A sprung rack drive swings about an upright 16 mm pin. A mount holds the pin's lower end; this part must hold the upper end, and come off so that the drive can be lifted out. Positions are from the middle of the carriage plate's back face: x sideways, y backward.
- Support: the mount's flat top, x = −75 to 75, y = 0 to 14, with M6 threads at x = ±22 and ±66, y = 7.
- Pin: at (62, 97), standing through this part. It must neither turn nor drop.
- The reducer, 86 mm square, rises through this level, centred on (0, 122), and swings by 0.9°.
- A hood's walls stand at x = ±80.
- Load on the pin here: 1,740 N sideways, from 3,200 N of thrust at the pinion in a stall.
- 200 machines a year, one each.

The pin stands 90 mm behind the screws and beside the reducer, so the stay is a bracket that reaches round a corner. A flat plate does this without bends: 10 mm S235, laser-cut, with the pin's hole reamed to 16 mm.

Along the mount it is 154 mm long, for four M6 screws. From there its rear edge slopes out to the arm, so the section deepens towards the load. The arm is 30 mm wide, from x = 47 to 77. That leaves 4 mm to the square of the reducer and 3 mm to the hood.

At the arm's root, 1,740 N acts 32 mm away: 1,740 × 32 / (10 × 30² / 6) = 37 MPa. S235 yields at 235 MPa, so the arm is strong enough. It is also stiff enough to keep the pin upright: were it only 30 mm wide all the way from the screws, 90 mm, it would bend by 1,740 × 90³ / (3 × 210,000 × 10 × 30³ / 12) = 0.09 mm. The plate's thickness leaves room for an M5 set screw in the edge. This screw locks the pin against turning and dropping.

The front edge stands 0.5 mm off the carriage plate, so the stay seats on the mount alone.

The part in CadQuery (millimetres):

```python
"""Swing stay. Holds the pin's upper end from the top of the mount.

The carriage plate's back face is y = -300 here, and the mount's top is z = 1261.5.
"""

import cadquery as cq

CLEAR = {3: 3.4, 4: 4.5, 5: 5.5, 6: 6.6, 8: 9, 10: 11, 12: 13.5}
MODULE = 2
PINION_TEETH = 25
PINION_R = MODULE * PINION_TEETH / 2
RACK_HEIGHT = 25
RACK_LINE = RACK_HEIGHT - MODULE
MOUNT_T = 10
BEAM_FRONT = -268
GUIDE_PAD = 6
GUIDE_Y = BEAM_FRONT - GUIDE_PAD
BLOCK_TOP = 26
CROSS_RACK_Y = -226
PLATE_BACK = GUIDE_Y - BLOCK_TOP
CROSS_DRIVE_Y, CROSS_DRIVE_Z = CROSS_RACK_Y + RACK_LINE + PINION_R, 1188
HOOD_BOTTOM = CROSS_DRIVE_Z - MOUNT_T
MOUNT_ANGLE = (200, 100)
MOUNT_WALL = 15
MOUNT_SKIM = 1
SWING_PIN = (16, 120)
SWING_FLANGE = (24, 1.5)
SWING_PLAY = 0.5
MOUNT_Z = (HOOD_BOTTOM - SWING_FLANGE[1] - MOUNT_WALL, HOOD_BOTTOM - SWING_FLANGE[1])
STAY_Z, STAY_T, STAY_KNEE = MOUNT_Z[0] + MOUNT_ANGLE[1], 10, CROSS_DRIVE_Y - 57
STAY_HOLES = [(22 * k, PLATE_BACK + (MOUNT_WALL - MOUNT_SKIM) / 2) for k in (-3, -1, 1, 3)]
SWING_BAR = (30, 40)
SWING_X = 62
SWING_PIVOT = (SWING_X, CROSS_RACK_Y + RACK_LINE)  # the cross drive swings into mesh about a point of the rack's pitch line

inner, outer = SWING_X - SWING_BAR[0] / 2, SWING_X + SWING_BAR[0] / 2
nose = SWING_PIVOT[1] + SWING_BAR[1] / 2

stay = (
    cq.Workplane("XY", origin=(0, 0, STAY_Z))
    .polyline([
        (-outer, PLATE_BACK + SWING_PLAY),
        (outer, PLATE_BACK + SWING_PLAY),
        (outer, nose),
        (inner, nose),
        (inner, STAY_KNEE),
        (-outer, PLATE_BACK + MOUNT_WALL),
    ])
    .close()
    .extrude(STAY_T)
)
stay = stay.edges("|Z").filter(lambda e: e.Center().y > STAY_KNEE - 1).fillet(10)
stay = (
    stay.edges("|Z")
    .edges(cq.selectors.NearestToPointSelector((-outer, PLATE_BACK + MOUNT_WALL, STAY_Z + STAY_T / 2)))
    .fillet(5)
)

stay = (
    stay.faces(">Z").workplane(origin=(0, 0, 0))
    .pushPoints([SWING_PIVOT]).hole(SWING_PIN[0])
    .faces(">Z").workplane(origin=(0, 0, 0))
    .pushPoints(STAY_HOLES).hole(CLEAR[6])
)
stay = stay.cut(
    cq.Workplane("XZ", origin=(*SWING_PIVOT, STAY_Z + STAY_T / 2))
    .circle(5 / 2)
    .extrude(-SWING_BAR[1] / 2)
)

result = stay
```
